A magnetic ring on a robot joint's cable tube tells the controller the arm's true angle. This part carries the ring. Lengths count from the rear face of the tube's bearing toward the rear.

- Tube: 35 mm outside, thin-walled, with a 2 mm cross hole at 6.0 mm.
- Ring: bore 57, outside 62, 3 mm wide. Its front face belongs at 0.7 mm, where the read head looks.
- The bearing's inner ring must stay free to shift endwise. Its outer ring sits in the motor's hub, which turns at motor speed and ends flush with the bearing's rear face.
- A circuit board begins at 9.2 mm.
- This part may not slip or rock on the tube, and must come off when the joint is serviced.
- It turns slowly and carries no outside load.
- 2000 a year.

With no load to speak of, the questions are position and removal. I turn the hub from 6061 tube, which is non-magnetic.

The ring is bonded on a 57 mm seat against a collar 1 mm high, so the collar sets its place and not the glue. Behind the collar the hub narrows to a 4 mm wall round the tube, tapped M3 for a screw with a cone point. The cone seats in the tube's cross hole. That fixes angle and length together, and needs only a light torque, which a thin tube can stand; a flat-ended screw would have to be pulled hard to grip by friction.

At the front, a short nose with a 1.2 mm wall ends 0.3 mm from the bearing, so the bearing floats. All that is wider than the nose begins at 0.7 mm, clear of the motor's hub. The rear end, at 8.4 mm, stays 0.8 mm clear of the board.

CAD program (FreeCAD, mm):

```python
"""Large output hub. z points to the rear, from the motor casing's rear face; the bearing's rear face, from which the brief counts, lies at z = 23.8. It is pushed on as far as the tube's bearing; the cone point then draws its nose clear, and the bearing floats."""

import FreeCAD as App
import Part
from FreeCAD import Vector

LARGE = dict(tube_bearing=(35, 44, 5), encoder=62)
ENCODER = dict(wide=3, rim=2.5, shoulder=1, screw=3, screw_angle=180)
MOTOR_HUB = dict(top=23.8)
OUTPUT_HUB = dict(ring_z=24.5, collar=0.8, screw_z=29.8, top=32.2, wall=4, nose=1.2, gap=0.3)


def polar(r, angle, z=0):
    turn = App.Placement(Vector(0, 0, 0), App.Rotation(Vector(0, 0, 1), angle))
    return turn * App.Placement(Vector(r, 0, z), App.Rotation())


def radial(r, angle, z):
    """A place on a cylinder, its z pointing outward."""
    return polar(r, angle, z) * App.Placement(Vector(0, 0, 0), App.Rotation(Vector(0, 1, 0), 90))


def chamfered(corners):
    """The points of an outline whose corners are (r, z) or (r, z, chamfer)."""
    points = []
    for k, corner in enumerate(corners):
        here = Vector(corner[0], 0, corner[1])
        if len(corner) == 2:
            points.append(here)
        else:
            for n in (k - 1, k + 1):
                r, z = corners[n % len(corners)][:2]
                points.append(here + (Vector(r, 0, z) - here).normalize() * corner[2])
    return points


def half_section(*corners):
    points = chamfered(corners)
    return Part.Face(Part.makePolygon(points + points[:1]))


def ring_seat(kit):
    return kit["encoder"] - 2 * ENCODER["rim"]


kit = LARGE

h, bore, seat = OUTPUT_HUB, kit["tube_bearing"][0] / 2, ring_seat(kit) / 2
nose, shoulder, outer = MOTOR_HUB["top"] + h["gap"], h["ring_z"] + ENCODER["wide"], seat + ENCODER["shoulder"]
hub = half_section(
    (bore, nose, 0.3), (bore + h["nose"], nose), (bore + h["nose"], h["ring_z"]), (seat, h["ring_z"], 0.3), (seat, shoulder), (outer, shoulder),
    (outer, shoulder + h["collar"]), (bore + h["wall"], shoulder + h["collar"]), (bore + h["wall"], h["top"], 0.3), (bore, h["top"], 0.3),
).revolve(Vector(0, 0, 0), Vector(0, 0, 1), 360)

# The screw's hole starts outside the wall and runs into the bore.
screw_r, depth = ENCODER["screw"] / 2, h["wall"] + 0.5
hole = Part.makeCylinder(screw_r, depth + screw_r, Vector(0, 0, -depth))
hole.Placement = radial(bore + h["wall"], ENCODER["screw_angle"], h["screw_z"])

result = hub.cut(hole).removeSplitter()
Part.show(result)
```
